Background: a motor in a toy puppy swings each hind leg by a hexagonal stub at the hip. The inner half of the left leg takes that torque.

Datum in mm: x rearward, y left from the body's middle, z up.
- Stub: acetal, about x/z 70/25, 7.0 across flats at its shoulder at y 30.5, tapering 0.6° a side to its end at y 38.8. One corner points 28° above the rearward direction.
- Body side: screw heads stand out to y 30.3, and the leg swings 50° past them.
- Outer half: joint plane y 38. It has pilots for 2.2 × 8 screws at 46/38 and 52/19.5. A hip screw, driven through it from outside into the stub's end, holds the leg against the stub's shoulder.
- Paw: flat top at z 13.5, and a 2.4 thick tongue, y 36.8 to 39.2, held by the lower screw.
- Torque: about 1 N m, with the leg held near the end of its swing.
- Quantity: 100,000 a year.

Torque comes first. A hexagonal socket, 7.1 mm across flats at its mouth, follows the stub's taper for the full depth and seats on its shoulder at y 30.5. Over about 7.5 mm of depth, 1 N m presses on the loaded half of each flat with some 8 MPa on average, which ABS bears. The boss round the socket is 11.4 mm across and leaves 1.7 mm at the corners.

Little room is left toward the body, so this half is a shallow dome only 7 mm deep, from y 38 to 31. It swings past the screw heads with about 0.7 mm to spare. The skin is 2.2 mm thick, but only 1.1 mm where the knee panel is sunk into it, and injection moulded.

Both leg screws enter from this hidden side. Their heads sink into 5 mm wells with 1 mm of plastic beneath. The lower well's boss runs on down to the foot, behind the notch for the paw's tongue, so the tongue is held on the screw, between the two halves. The foot is flat at z 13.5.

CAD program (FreeCAD, mm):

```python
"""Left inner thigh, in its place on the body. The brief's y, to the left, is -y here."""

import math
import FreeCAD as App
import Part
from FreeCAD import Vector

SIDE = App.Placement(Vector(), App.Rotation(Vector(1, 0, 0), 90))   # sketches in (x, z); heights run to the dog's left
ACROSS = App.Placement(Vector(), App.Rotation(Vector(1, 1, 1), 120))   # sketches in (y, z); heights run along x
DRAFT = 1.0
RIB_DRAFT = 0.6
WALL = 2.0
PLAY = 0.1
CLEAR_D = 2.5
WELL_D = 5.0
SEAT = 1.0
ROOT_R = 0.6                                     # radius at the roots of ribs, bosses and tongues
MOTOR_AT = (41, 42)
MODULE = 0.5
STAGES = ((8, 28, 88), (10, 30, 25), (10, 30, -12), (10, 32, -81))   # pinion teeth, wheel teeth, way to the wheel: 100.8 to 1
CRANK_R = 5
LINK_LONG = 16.7
ROCKER_LONG = 11.8
HIP = (70, 25)
HIP_HEX = 7
HIP_SEAT = 30.5
TAB_THICK = 2.4
THIGH_OUTLINE = ((83, 22), (75, 41), (56, 51), (38, 46), (31, 29), (35, 10), (56, 5), (77, 9))
THIGH_SEAM, THIGH_FOOT = 38, 13.5
THIGH_BACK = (THIGH_OUTLINE, (50, 28, 7), 2.8)
KNEE = ((25, 41), (38, 39), (45, 34.5), (50, 24), (57, 14.5), (58, 5), (25, 5))
KNEE_DEEP = 1.1
THIGH_SCREWS, THIGH_TAB = ((46, 38), (52, 19.5)), 36.8


def tan(degrees):
    return math.tan(math.radians(degrees))


def polar(centre, radius, degrees):
    return centre[0] + radius * math.cos(math.radians(degrees)), centre[1] + radius * math.sin(math.radians(degrees))


def way_to(a, b):
    return math.degrees(math.atan2(b[1] - a[1], b[0] - a[0]))


def placed(shape, at):
    return shape.transformed(at.toMatrix())


def spline_points(poles, steps=6):
    """Points along the closed cubic spline with these poles."""
    points = []
    for i in range(len(poles)):
        near = [Vector(*poles[(i + j - 1) % len(poles)], 0) for j in range(4)]
        for t in (k / steps for k in range(steps)):
            shares = ((1 - t) ** 3, 3 * t ** 3 - 6 * t * t + 4, 3 * (t + t * t - t ** 3) + 1, t ** 3)
            points.append(sum((p * (s / 6) for p, s in zip(near, shares)), Vector()))
    return points


def surface(form):
    """A function that gives the form's point in a direction from the foot of its crown."""
    poles, (cx, cy, height), full = form
    rim = sorted((math.atan2(p.y - cy, p.x - cx), math.hypot(p.x - cx, p.y - cy)) for p in spline_points(poles, 60))
    angles, radii = zip((rim[-1][0] - math.tau, rim[-1][1]), *rim, (rim[0][0] + math.tau, rim[0][1]))
    mean = sum(radii) / len(radii)

    def point(dx, dy, dz):
        angle = math.atan2(dy, dx)
        i = next(k for k, a in enumerate(angles) if a > angle)
        across = math.hypot(dx, dy) / (radii[i - 1] + (radii[i] - radii[i - 1]) * (angle - angles[i - 1]) / (angles[i] - angles[i - 1]))
        up = dz / height
        draft = full * tan(DRAFT) * height / mean * up / math.hypot(across, up)
        reach = (across ** full * (1 + draft) + abs(up) ** full) ** (-1 / full)
        return Vector(cx + dx * reach, cy + dy * reach, dz * reach)
    return point


def skin_point(point, way, out=0.0):
    """The point that lies out above the form in that direction."""
    way = Vector(way).normalize()
    u = way.cross(Vector(0.3, 0.5, 0.81) if abs(way.z) < 0.5 else Vector(1, 0, 0)).normalize() * 0.01
    v = way.cross(u)
    normal = (point(*(way + u)) - point(*(way - u))).cross(point(*(way + v)) - point(*(way - v))).normalize()
    return point(*way) + normal * out


def dome(form, out, at, past=0.0):
    """The solid under a form, grown by out and continued by past below its base."""
    poles, (cx, cy, height), _ = form
    size = [(max(p[i] for p in poles) - min(p[i] for p in poles)) / 2.2 for i in (0, 1)] + [height]
    point, cells = surface(form), 36
    grid = []
    for u in [1.22 * (2 * i / cells - 1) for i in range(cells + 1)]:
        row = []
        for v in [1.22 * (2 * j / cells - 1) for j in range(cells + 1)]:
            tilt = math.hypot(u * math.sqrt(1 - 0.14 * v * v), v * math.sqrt(1 - 0.14 * u * u)) * math.pi / 2
            turn = math.atan2(v, u)
            way = Vector(math.cos(turn) * math.sin(tilt) * size[0], math.sin(turn) * math.sin(tilt) * size[1], math.cos(tilt) * size[2])
            row.append(skin_point(point, way, out))
        grid.append(row)
    sheet = Part.BSplineSurface()
    sheet.approximate(Points=grid, DegMin=3, DegMax=3, Continuity=2, Tolerance=0.02, ParamType="ChordLength")
    block = Part.makeBox(300, 300, 150 + past, Vector(cx - 150, cy - 150, -past))
    return placed(smaller(block, sheet.toShape()), at)


def smaller(solid, sheet):
    """The smaller of the two solids into which a sheet cuts a solid."""
    pieces, _ = solid.generalFuse([sheet])
    return min(pieces.Solids, key=lambda s: s.Volume)


def other_side(shape):
    return shape.mirror(Vector(0, 0, 0), Vector(0, 1, 0))


def polygon(points, height=0.0, radius=0.0, out=0.0):
    """A wire at that height with these corners, rounded, and grown by out."""
    corners = [Vector(x, y, height) for x, y in points]
    if sum(a.x * b.y - b.x * a.y for a, b in zip(corners, corners[1:] + corners[:1])) < 0:
        corners.reverse()
    bends = []
    for i, corner in enumerate(corners):
        before = (corner - corners[i - 1]).normalize()
        after = (corners[(i + 1) % len(corners)] - corner).normalize()
        outward = Vector(before.y + after.y, -before.x - after.x, 0).normalize()
        half = before.getAngle(after) / 2
        tip = corner + outward * (out / math.cos(half))
        # an inner corner's radius shrinks as the outline grows
        sign = 1 if before.cross(after).z > 0 else -1
        r = radius + sign * out if radius else 0
        bends.append((tip - before * (r * math.tan(half)),
                      tip - outward * (sign * r * (1 / math.cos(half) - 1)),
                      tip + after * (r * math.tan(half))))
    if not radius:
        tips = [b[1] for b in bends]
        return Part.makePolygon(tips + tips[:1])
    edges = []
    for bend, following in zip(bends, bends[1:] + bends[:1]):
        edges.append(Part.Arc(*bend).toShape())
        edges.append(Part.LineSegment(bend[2], following[0]).toShape())
    return Part.Wire(edges)


def prism(points, start, end, at, out=0.0):
    """A polygon grown by out, drawn straight from height start to end."""
    return placed(Part.Face(polygon(points, start, 0, out)).extrude(Vector(0, 0, end - start)), at)


def tapered(points, start, end, angle=DRAFT, at=App.Placement(), radius=0.0):
    """A polygon drawn from height start, where it has its size, to end; it grows on the way by the draft angle."""
    near = polygon(points, start, radius)
    far = polygon(points, end, radius, abs(end - start) * tan(angle))
    return placed(Part.makeLoft([near, far], True, True), at)


def slot(centre, way, long, wide):
    """The corners of a slot that reaches from centre that far along a way."""
    return [polar(polar(centre, u, way), v, way + 90) for u, v in ((-wide / 2, -wide / 2), (long, -wide / 2), (long, wide / 2), (-wide / 2, wide / 2))]


def pin(centre, d, start, end, angle=0.0, at=SIDE):
    """A round pin, boss or hole of diameter d at height start; it grows toward end by the draft angle."""
    foot, way, long = Vector(centre[0], centre[1], start), Vector(0, 0, 1 if end > start else -1), abs(end - start)
    if angle:
        return placed(Part.makeCone(d / 2, d / 2 + long * tan(angle), long, foot, way), at)
    return placed(Part.makeCylinder(d / 2, long, foot, way), at)


def rectangle(xs, ys):
    return (xs[0], ys[0]), (xs[1], ys[0]), (xs[1], ys[1]), (xs[0], ys[1])


def hexagon(centre, across_flats, turn=0.0):
    return [polar(centre, across_flats / math.sqrt(3), turn + 60 * k) for k in range(6)]


AXLES = [MOTOR_AT]   # motor, three gear axles, crankshaft
for _pinion, _wheel, _way in STAGES:
    AXLES.append(polar(AXLES[-1], MODULE * (_pinion + _wheel) / 2, _way))
CRANK_AT = AXLES[-1]


def rocker_way(reach):
    """Which way a rocker points when its pin is that far from the crankshaft."""
    span = math.dist(HIP, CRANK_AT)
    return way_to(HIP, CRANK_AT) + math.degrees(math.acos((span ** 2 + ROCKER_LONG ** 2 - reach ** 2) / (2 * span * ROCKER_LONG)))


ROCKER_WAY = rocker_way(LINK_LONG - CRANK_R)
THIGH_BASE = SIDE * App.Placement(Vector(0, 0, -THIGH_SEAM), App.Rotation())


def paw_tab(centre, left, foot, out=0.0):
    """The tongue by which a paw is screwed into its leg."""
    x, z = centre
    face = ((x - 4.5, foot), (x + 4.5, foot), (x + 3.6, z + 3.4), (x - 3.6, z + 3.4))
    section = ((-left + 0.15, foot), (-left - TAB_THICK - 0.15, foot), (-left - TAB_THICK, z + 4), (-left, z + 4))
    return prism(face, 10, 50, SIDE, out).common(prism(section, -50, 100, ACROSS, out))


def thigh_body(out=0.0):
    """The inner side of the left thigh, flat where it stands on the paw."""
    body = dome(THIGH_BACK, out, THIGH_BASE, 0.5 if out else 0.0)
    foot = tapered(rectangle((0, 100), (-20, THIGH_FOOT - out)), -THIGH_SEAM - 1, -THIGH_SEAM + 15, RIB_DRAFT, SIDE)
    return other_side(body.cut(foot))


def hind_tab(out=0.0):
    return paw_tab(THIGH_SCREWS[1], THIGH_TAB, THIGH_FOOT - 1, out)


def thigh_notch(out=0.0):
    """The room for the paw's tongue, with a chamfer that clears the radius at its root."""
    tab = hind_tab(PLAY + out)
    top = THIGH_FOOT + ROOT_R
    mouth = tab.slice(Vector(0, 0, 1), top)[0].BoundBox
    return tab.fuse(tapered(rectangle((mouth.XMin, mouth.XMax), (mouth.YMin, mouth.YMax)), top, top - 2 * ROOT_R, 45))


def make_left_inner_thigh():
    seats = (THIGH_SEAM, THIGH_TAB - PLAY)
    half = thigh_body()
    knee = tapered(KNEE, -THIGH_SEAM - 1, -25, 2 * DRAFT, SIDE, 2.5)
    half = half.cut(other_side(knee.cut(dome(THIGH_BACK, -KNEE_DEEP, THIGH_BASE, 2))))

    room = thigh_body(-WALL - 0.2)
    room = room.cut(pin(THIGH_SCREWS[0], WELL_D + 2.4, seats[0], 25, RIB_DRAFT))
    room = room.cut(tapered(slot(THIGH_SCREWS[1], -90, 9, WELL_D + 2.4), seats[1], 25, RIB_DRAFT, SIDE, (WELL_D + 2.4) / 2 - 0.2))
    half = half.cut(room)

    half = half.fuse(pin(HIP, HIP_HEX + 4.4, THIGH_SEAM, HIP_SEAT, RIB_DRAFT)).removeSplitter()
    half = half.cut(tapered(hexagon(HIP, HIP_HEX + PLAY, ROCKER_WAY), HIP_SEAT, THIGH_SEAM + 1, -RIB_DRAFT, SIDE))
    for at, seat in zip(THIGH_SCREWS, seats):
        half = half.cut(pin(at, WELL_D, seat - SEAT, 25, RIB_DRAFT))
        half = half.cut(pin(at, CLEAR_D, 25, 40))
    return half.cut(thigh_notch()).removeSplitter()


result = make_left_inner_thigh()
Part.show(result)
```
